Two headlamps light the way for an underwater vehicle, down to 400 m (4 MPa). You are designing the housing that holds the LED, keeps it dry and cools it. 240 a year.

Measure from the bracket's front face, along the lamp's axis:
- At 0: bracket with a 22 mm hole on the axis and two 5.5 mm holes 38 mm apart.
- Through that hole: a bulkhead connector, M10 x 1, stud 6 mm long, sealing on a flat face. Its two cores run forward to the LED.
- At 98: toughened window, 47 x 8 mm, on an O-ring of 39 mm bore and 2 mm cord. A ring clamps it with six M2.5 screws on a 55 mm circle.
- Behind the window: LED on a copper disc, 27 x 3 mm, with two M2.5 screws 20 mm apart and a 0.3 mm thermal pad. It takes 50 W.

Room round the axis is 72 mm. Sea water cools the outside.

Cooling and pressure ask for the same thing: a body that is mostly solid metal. It is turned from 6061 bar and anodised. Behind the LED lie 82 mm of aluminium with only a 9 mm wire hole. Even if all 50 W ran to the far end, the drop would be 50 × 0.082 / (167 × 0.00249) = 10 K; most leaves sooner through the sides.

The only hollow is the reflector, 16 mm deep, opening from 29 to 35 mm. The LED's disc fits its floor.

The front face has a groove 1.5 mm deep for the O-ring, and the sea presses the window onto it. The clamp screws must lie outside the glass, and on a 57 mm body their holes would break out. So the body is 57 mm at the back and the head 62 mm, which leaves 2.2 mm outside the holes.

The flat back takes the M10 x 1 port and two M5 threads, 11 mm deep, for the bracket. All those threads are blind or behind a seal.

The part in build123d (millimetres):

```python
"""Lamp body."""

from build123d import *

PITCH = {2.5: 0.45, 3: 0.5, 4: 0.7, 5: 0.8, 6: 1, 8: 1.25, 10: 1.5, 16: 2}
GLAND = {1.5: (1.25, 2.1), 2: (1.5, 2.8), 3: (2.5, 3.9)}  # O-ring cord: groove depth below the sealing face, width
PORT_THREAD = 10
PORT_PITCH = 1
LAMP_D = 62
LAMP_BODY_D = 57
LAMP_L = 98
LAMP_HEAD = 66
LAMP_PCD = 55
LAMP_SEAL = 39
REFLECTOR = (29, 35, 16)
LED_PITCH = 20
LAMP_FIX = 19
DOWN = Rot(180, 0, 0)


def circle(pcd, count, z, start=0):
    return [Rot(0, 0, start + 360 * k / count) * Pos(pcd / 2, 0, z) for k in range(count)]


def turned_over(places):
    return [place * DOWN for place in places]


def rod(d, top, bottom):
    return Solid.make_cylinder(d / 2, top - bottom, Plane.XY.offset(bottom))


class PlainHole(BasePartObject):
    """A hole that runs down from its place."""

    def __init__(self, d, depth):
        super().__init__(rod(d, 0, -depth), mode=Mode.SUBTRACT)


class TappedHole(BasePartObject):
    """A blind thread, with its core hole two pitches deeper."""

    def __init__(self, d, depth):
        super().__init__(rod(d, 0, -depth).fuse(rod(round(d - PITCH[d], 1), 0, -depth - 2 * PITCH[d])), mode=Mode.SUBTRACT)


def half_section(*corners):
    """The half section of a turned piece through corners (diameter, z) or (diameter, z, chamfer)."""
    points = [Vector(c[0] / 2, 0, c[1]) for c in corners]
    outline = []
    for k, (corner, point) in enumerate(zip(corners, points)):
        neighbours = (points[k - 1], points[(k + 1) % len(points)])
        outline += [point + (n - point).normalized() * corner[2] for n in neighbours] if len(corner) > 2 else [point]
    return Face(Wire.make_polygon(outline))


class FaceGroove(BasePartObject):
    """The groove of a face seal, for an O-ring of this bore and a 2 mm cord."""

    def __init__(self, bore):
        depth, width = GLAND[2]
        super().__init__(rod(bore + 2 + width, 0, -depth).cut(rod(bore + 2 - width, 0, -depth)), mode=Mode.SUBTRACT)


floor = LAMP_L - REFLECTOR[2]
with BuildPart() as body:
    revolve(half_section((0, 0), (LAMP_BODY_D, 0, 1), (LAMP_BODY_D, LAMP_HEAD - 2), (LAMP_D, LAMP_HEAD), (LAMP_D, LAMP_L, 0.4), (REFLECTOR[1], LAMP_L), (REFLECTOR[0], floor), (0, floor)), Axis.Z)
    with Locations((0, 0, LAMP_L)):
        FaceGroove(LAMP_SEAL)
    with Locations(DOWN):
        PlainHole(PORT_THREAD, 10)
        PlainHole(PORT_THREAD - PORT_PITCH, floor)
    with Locations(circle(LAMP_PCD, 6, LAMP_L, 30) + circle(LED_PITCH, 2, floor)):
        TappedHole(2.5, 8)
    with Locations(turned_over(circle(2 * LAMP_FIX, 2, 0))):
        TappedHole(5, 11)

result = body.part
```
